Two carbon rails run fore and aft under a drone's deck and carry instruments. Each rail hangs from the deck at two places, and this is the piece at each place.

- Rail: 12 mm outside, 1 mm wall; its axis is 16 mm below the deck's underside. It must neither slide nor turn, and must come out for a change without removing the deck.
- Deck: 2 mm plate with two holes for M3 screws, 11 mm to either side of the rail's axis. The screws go in from above.
- Load: up to 80 N, up or down.
- No sharp pressure on the carbon; outdoor use.
- 200 a year.

Clamping the rail and hanging it from the deck can share the same two screws. The piece is a block 32 by 12 mm with a 12 mm bore, slit by 1 mm from the bore to one side. The screw on that side closes the slit on the rail; loosened, it lets the rail slide out.

Sintered PA12 is soft enough for the thin carbon wall, and at 200 a year it needs no mould. The bore's mouths are chamfered, so that the rail enters easily and meets no sharp edge.

The jaw is 3 mm thick under the rail. Taken as a beam between the screws, with 80 N spread over the rail's width, it sees about 18 MPa, well under half of the nylon's strength. Between bore and screw holes 3.3 mm remains.

Hexagonal pockets underneath, 2.4 mm deep, keep the nuts from turning, so one key from above is enough.

The model, in build123d:

```python
"""Rail hanger. The origin lies on the rail's axis, midway along the bore; z points up, and the deck's underside is at z = 16."""

from build123d import *

M2_5 = 2.5
M3 = 3
M4 = 4
M5 = 5
CLEAR = {2: 2.4, M2_5: 2.9, M3: 3.4, M4: 4.5, M5: 5.5}
LEAD_IN = 0.4
DECK_Z = 400
RAIL_Z = 384
RAIL_D = 12
CLAMP_L = 32
CLAMP_W = 12
CLAMP_PITCH = 22
CLAMP_SLIT = 1
CLAMP_JAW = 9
UP = (Align.CENTER, Align.CENTER, Align.MIN)
CUT = Mode.SUBTRACT
MIDDLE = ((0, 0),)


def block(x, y, z, mode=Mode.ADD):
    """A box between three pairs of limits."""
    with Locations((min(x), min(y), min(z))):
        Box(abs(x[1] - x[0]), abs(y[1] - y[0]), abs(z[1] - z[0]), align=Align.MIN, mode=mode)


def bosses(d, start, end, places=MIDDLE, plane=Plane.XY, mode=Mode.ADD):
    """Cylinders square to a plane, between two heights over it."""
    with Locations(plane.offset(min(start, end))), Locations(*places):
        Cylinder(d / 2, abs(end - start), align=UP, mode=mode)


def holes(d, start, end, places=MIDDLE, plane=Plane.XY):
    bosses(d, start, end, places, plane, CUT)


def lead_in(d, height, way, places=MIDDLE, plane=Plane.XY):
    """Chamfers at the mouths of holes that open upward (1) or downward (-1)."""
    with Locations(plane.offset(height - way * LEAD_IN / 2)), Locations(*places):
        Cone(*(d / 2, d / 2 + LEAD_IN)[::way], LEAD_IN, mode=CUT)


def nut_pockets(start, end, places, plane=Plane.XY, turn=0):
    """Hexagons that keep M3 nuts from turning."""
    with BuildSketch(plane.offset(start)) as pockets:
        with Locations(*places):
            RegularPolygon(2.9, 6, major_radius=False, rotation=turn)
    extrude(pockets.sketch, amount=end - start, mode=CUT)


def across(width):
    return -width / 2, width / 2


CLAMP_HOLES = [(x, 0) for x in across(CLAMP_PITCH)]
NUT_M3 = 2.4
side = 1
top = DECK_Z - RAIL_Z

with BuildPart() as collar:
    block(across(CLAMP_L), across(CLAMP_W), (-CLAMP_JAW, top))
    fillet(collar.edges().filter_by(Axis.Z), 2)
    holes(RAIL_D, *across(CLAMP_W), plane=Plane.XZ)
    for way in (1, -1):
        lead_in(RAIL_D, way * CLAMP_W / 2, way, plane=Plane.XZ)
    block((0, side * CLAMP_L), across(CLAMP_W), across(CLAMP_SLIT), CUT)
    holes(CLEAR[M3], -CLAMP_JAW, top, CLAMP_HOLES)
    nut_pockets(-CLAMP_JAW, NUT_M3 - CLAMP_JAW, CLAMP_HOLES)

result = collar.part
```
